Both sides of a toy buggy's rear wheel are seen, so it is built from two facing halves, and one design must serve for both. With two wheels a car that makes 400,000 halves a year. The wheel turns on a fixed 4 mm steel pin between fork arms whose inner faces lie 16.5 mm either side of its middle plane. It carries a soft tyre 30 mm wide, with a bore of 23.9 mm radius at the flanks and a 3 mm bead round the middle that has three 3 mm gaps. The load is 22 N upward at the tread. The face should look like bright dished metal, and a child must not be able to part the halves.

For one part to meet itself, pegs and sockets must alternate: three 2.6 mm pegs and three 2.7 mm sockets on a radius of 12.5 mm, placed so that each peg faces a socket when one half is turned over. They are joined with solvent cement, so the part is ABS, moulded along the axle and sprayed silver with bore, pegs and sockets masked, since the cement must reach bare ABS on both sides of the joint.

The hub's bore is 4.3 mm at its narrowest, 0.3 mm over the pin, and opens slightly both ways for draft. The hub ends 16.1 mm from the middle, which leaves 0.4 mm to each arm.

The face is dished 5 mm, with web and cone both 2 mm thick and a groove behind the lip, so the silver lip doesn't sink. The thinner drum, 24.4 mm in radius, stretches the tyre by 2 %; its end traps half the bead and its three keys stop creep. Six three-cornered windows lighten the web.

CAD program (OpenSCAD, mm):

```openscad
/*
Rear rim. Half a rear wheel: two of them meet hub to hub, each with its pegs cemented in the other's sockets.
*/

$fn = 180;

DRAFT = 1;
PLAY = 0.3;  // on the diameter of what turns
PEG_PLAY = 0.1;  // on the diameter of the rear rims' cemented pegs
RIM_R = 24.4;
RIM_WALL = 2;
LIP = 3.6;  // the silver lip is a little wide, to leave room for the groove behind it
LIP_BREAK = 0.6;
CORING = 1;  // across the round end of that groove
LEAD = 0.4;
BEAD_W = 3;
PEGS = 3;
KEY_W = 3;  // as many keys as pegs: they stand in gaps of the bead and line the pegs up
SPOKES = 6;
PEG_D = 2.6;
PEG_L = 3;
AXLE_D = 4;
HUB_D = 8;
BREAK = 0.3;
REAR_W = 30;
REAR_DISH = 5;
REAR_WEB_R = 18;
REAR_PEG_R = 12.5;
REAR_WINDOW = [[6, 0], [16.3, -3.9], [16.3, 3.9]];
FORK_IN = 16.3;
eps = 0.01;

// A section of [radius, height] points, revolved about z.
module turned(points) {
    rotate_extrude() polygon(points);
}

// Copies of the children, evenly spaced on a circle.
module polar(radius, angle, count) {
    for (i = [0 : count - 1])
        rotate(angle + i * 360 / count) translate([radius, 0, 0]) children();
}

// The outside of a drum, as [radius, height] from the wheel's flank to the tyre's bead.
function drum(width) =
    let (waist = RIM_R - (width - BEAD_W) / 2 * tan(DRAFT))
    [[RIM_R, width / 2], [waist, BEAD_W / 2 + 3 * LEAD], [waist - LEAD, BEAD_W / 2]];

// Teeth on the end of a drum, which reach to the middle of the wheel.
module tyre_keys(radius) {
    height = BEAD_W / 2 + 3 * LEAD;
    polar(radius, 0, PEGS)
        translate([-1.15 / 2, -KEY_W / 2, 0]) cube([1.15, KEY_W, height]);
}

// Pegs with a lead-in, which hang from z.
module pegs(radius, z, angle) {
    translate([0, 0, z]) polar(radius, angle, PEGS)
        turned([
            [0, -PEG_L],
            [PEG_D / 2 - BREAK, -PEG_L],
            [PEG_D / 2, BREAK - PEG_L],
            [PEG_D / 2, eps],
            [0, eps]
        ]);
}

// A wheel's silver face: a cone as thick as the web rises to the lip, and from that hangs the thinner drum that carries the tyre.
module dish(width, depth, web_r) {
    top = width / 2;
    web = width / 2 - depth;
    cone_r = RIM_R - LIP - LIP_BREAK;
    lean = atan((cone_r - web_r) / (depth - LIP_BREAK));
    groove_z = top - RIM_WALL - CORING / 2;
    groove_r = web_r + (groove_z - web) * tan(lean) + (RIM_WALL + CORING / 2) / cos(lean);

    difference() {
        union() {
            turned(concat(
                [[0, web], [web_r, web], [cone_r, top - LIP_BREAK], [RIM_R - LIP, top]],
                drum(width),
                [[groove_r, BEAD_W / 2], [groove_r, web - RIM_WALL], [0, web - RIM_WALL]]
            ));
            tyre_keys(RIM_R - RIM_WALL / 2);
        }
        // a groove between cone and drum cores the lip down to the wall
        rotate_extrude() translate([groove_r, groove_z])
            offset(r = CORING / 2, $fn = 32)
                polygon([[0, 0], [-top * tan(lean), -top], [top * tan(DRAFT), -top]]);
    }
}

back = REAR_W / 2 - REAR_DISH - RIM_WALL;
bore = (AXLE_D + PLAY) / 2;
waist = back + RIM_WALL / 2;

module hub() {
    turned([
        [bore + 0.09, 0],
        [HUB_D / 2 - 0.2, 0],
        [HUB_D / 2, waist],
        [HUB_D / 2 - 0.2, FORK_IN - 0.2],
        [bore + 0.07, FORK_IN - 0.2],
        [bore, waist]
    ]);
}

module windows() {
    polar(0, 0, SPOKES) linear_extrude(REAR_W / 2) polygon(REAR_WINDOW);
}

// A socket's mouth fits a peg; behind it the hole narrows up to the web.
module socket() {
    mouth_r = (PEG_D + PEG_PLAY) / 2;
    end_r = PEG_D / 2 - 0.1;
    turned([
        [0, -eps],
        [mouth_r, -eps],
        [mouth_r, PEG_L],
        [mouth_r + (end_r - mouth_r) * PEG_L / back, PEG_L],
        [end_r, back],
        [0, back]
    ]);
}

module rim() {
    difference() {
        union() {
            difference() {
                dish(REAR_W, REAR_DISH, REAR_WEB_R);
                cylinder(r = HUB_D / 2 - 1, h = REAR_W / 2);
                windows();
            }
            hub();

            // pegs and sockets in turn
            polar(REAR_PEG_R, 180 / SPOKES, PEGS)
                cylinder(r1 = PEG_D / 2 + 0.3, r2 = PEG_D / 2 + 0.4, h = back + eps);
            pegs(REAR_PEG_R, 0, 180 / SPOKES);
            polar(REAR_PEG_R, -180 / SPOKES, PEGS)
                cylinder(r1 = PEG_D, r2 = PEG_D + 0.1, h = back + eps);
        }
        polar(REAR_PEG_R, -180 / SPOKES, PEGS) socket();
    }
}

rim();
```
